In a small reversible ratchet head, the outer ring is held in a fork and drives a core through a pawl. Measure from the ring's centre; the drive axis is vertical, the pivot axis level.

- Fork pads 23.6 mm apart squeeze it. Two 3.82 mm pins on the pivot axis reach in to 10.1 mm from the centre.
- All of it stays within 12.6 mm of the pivot axis as it swivels.
- Core journal: 15.7 mm. Above and below, discs 20.6 mm across face each other at heights of ±4.3 mm.
- Pawl: several teeth at once, from -3.5 to 3.6 mm high.
- A spring wire sweeps out to 9.1 mm radius, between 3.7 and 4.2 mm high.
- One click within 8 degrees of handle swing, 2.1 of them lost in play.
- 62 N m proof either way.
- Greased inside, oily and damp outside. 8,000 a year.

Play leaves 5.9 degrees for a click. Sixty teeth need 6, so the ring has 72, at 5 degrees. They are 0.3 mm high, with tips at a 7.9 mm radius that also guide the journal. Broaching cuts them all at once, provided they run right through, so both faces are open.

A recess in each face, 20.8 mm across and 1.3 mm deep, takes the discs. A further step, 18.6 mm across, clears the spring wire by 0.2 mm.

Outside, the ring is a barrel: 24.2 mm at the middle and 22 mm at its faces, 11 mm high. Its corners then sweep 12.3 mm. Two flats, 23.6 mm apart, meet the pads. The blind pin seats are 2 mm deep and leave 1.6 mm of wall behind the tooth roots, which matters because the slanted teeth also push the ring outward.

42CrMo4, turned from bar, hardened, and chromed outside.

The part in CadQuery (millimetres):

```python
"""Ring."""

from math import cos, radians, sin
import cadquery as cq

FORK_GAP = 23.6
RING_D, RING_END_D, RING_H = 24.2, 22, 11
RECESS_D, RECESS_DEPTH, TEETH_CHAMFER = 20.8, 1.3, 0.5  # a recess in both faces, the chamfer only at the teeth's lower end
STEP_D, STEP_DEPTH = 18.6, 0.7  # room for the pawl spring above the teeth
SEAT_D = 3.95
SEAT_DEPTH = 2
SEAT_R = 0.5
TEETH, TIP_R, ROOT_R, GAP_MOUTH, GAP_FLOOR = 72, 7.9, 8.2, 4.4, 0.5  # a gap's widths in degrees
PLAY = 0.2
TOOTH_PITCH = 360 / TEETH
RECESS_Z = RING_H / 2 - RECESS_DEPTH


def polar(r, angle):
    return (r * cos(radians(angle)), r * sin(radians(angle)))


def tooth_gap(angle):
    """The four corners of one gap in the ring's teeth."""
    corners = ((TIP_R, -GAP_MOUTH), (ROOT_R, -GAP_FLOOR), (ROOT_R, GAP_FLOOR), (TIP_R, GAP_MOUTH))
    return [polar(r, angle + width / 2) for r, width in corners]


def ring_teeth():
    return [corner for k in range(TEETH) for corner in tooth_gap(k * TOOTH_PITCH)]


teeth = cq.Workplane("XY").polyline(ring_teeth()).close().extrude(RING_H, both=True)

seat = (
    cq.Workplane("XZ", origin=(0, -FORK_GAP / 2, 0))
    .circle(SEAT_D / 2)
    .extrude(-SEAT_DEPTH)
    .faces(">Y")
    .edges()
    .fillet(SEAT_R)
)

ring = (
    cq.Workplane("XZ")
    .moveTo(RING_END_D / 2, -RING_H / 2)
    .threePointArc((RING_D / 2, 0), (RING_END_D / 2, RING_H / 2))
    .lineTo(RECESS_D / 2, RING_H / 2)
    .lineTo(RECESS_D / 2, RECESS_Z)
    .lineTo(STEP_D / 2, RECESS_Z)
    .lineTo(STEP_D / 2, RECESS_Z - STEP_DEPTH)
    .lineTo(TIP_R - PLAY, RECESS_Z - STEP_DEPTH)
    .lineTo(TIP_R - PLAY, -RECESS_Z + TEETH_CHAMFER + PLAY)
    .lineTo(TIP_R + TEETH_CHAMFER, -RECESS_Z)
    .lineTo(RECESS_D / 2, -RECESS_Z)
    .lineTo(RECESS_D / 2, -RING_H / 2)
    .close()
    .revolve(360, (0, 0, 0), (0, 1, 0))
    .intersect(cq.Workplane("XY").box(2 * RING_D, FORK_GAP, 2 * RING_H))
    .cut(teeth)
    .cut(seat)
    .cut(seat.mirror("XZ"))
)

result = ring
```
